A 400 W servo motor of 1.5 kg hangs inside a robot's cast shoulder, with its shaft pointing out through a 64 mm square opening with 10.5 mm corner radii. A part is needed that carries the motor on the machined face round this opening and lets the belt be tensioned; 150 a year. From the motor's axis, the face is 86.5 mm across, sunk 2 mm, and has three M4 threads at 36.5 mm radius, at 0°, 90° and 180° as seen from outside. A notch for the motor's plugs widens the opening on the 0° side, to 40 mm from the axis, between 8.5 and 23.5 mm toward 90°. The belt runs off at 241°, so its line lies at 61°, and needs 2.5 mm of adjustment along that line. The motor has a 60 mm square flange, 6 thick, a 50 mm pilot 2.5 high, and four 4.5 mm holes on a 70 mm circle at 45° to its sides. Its screws can only go in from the motor's side. The belt pulls with up to 200 N.

The motor's screws come from behind, so the threads must be in this part. That decides the material: in 4 mm S235 an M4 thread is one diameter long, and steel holds it better than aluminium sheet of that thickness. Laser cutting gives the whole outline, and tapping and zinc plating follow.

The plate is a disc of 84 mm, which covers the opening but for the outer corner of the plugs' notch, and has 1.25 mm of room all round in the sunk face. A 50.3 mm hole centres the motor's pilot, and four M4 threads lie on the 70 mm circle.

Three slots, 4.5 mm wide, match the shoulder's threads. All lie at 61°, parallel to the belt, and let the screws travel 3 mm, of which the sunk face allows 2.5, so the motor moves straight along the belt as it is tensioned. The slots lie outside the motor's 60 mm square, and their screws are turned from the open side with the motor in place.

The model, in OpenSCAD:

```openscad
// J2 motor plate.

$fn = 192;

CLEAR = 4.5;
TAP = 4;

// AC servo
M400_PILOT = 50;
M400_PCD = 70;
M400_HOLES = [45, 135, 225, 315];

J2_BELT_LEAN = 36;
J2_MOTOR_TURN = 25;
J2_PLATE_D = 84;
J2_PLATE = 4;
J2_PLATE_R = 36.5;
SLOT_TRAVEL = 3;

function polar(r, angle) = [r * cos(angle), r * sin(angle)];

J2_PLATE_SPOTS = [for (a = [0, 90, 180]) polar(J2_PLATE_R, a)];

// Slots along the belt, in which it is tensioned.
module slots(spots, d, turn = 0) {
    for (spot = spots)
        translate(spot)
            rotate(turn)
                hull()
                    for (x = [-SLOT_TRAVEL / 2, SLOT_TRAVEL / 2])
                        translate([x, 0])
                            circle(d = d);
}

module motor_holes() {
    for (angle = M400_HOLES)
        translate(polar(M400_PCD / 2, angle))
            circle(d = TAP);
}

linear_extrude(J2_PLATE)
    difference() {
        circle(d = J2_PLATE_D);
        circle(r = M400_PILOT / 2 + 0.15);
        slots(J2_PLATE_SPOTS, CLEAR, J2_BELT_LEAN + J2_MOTOR_TURN);
        motor_holes();
    }
```
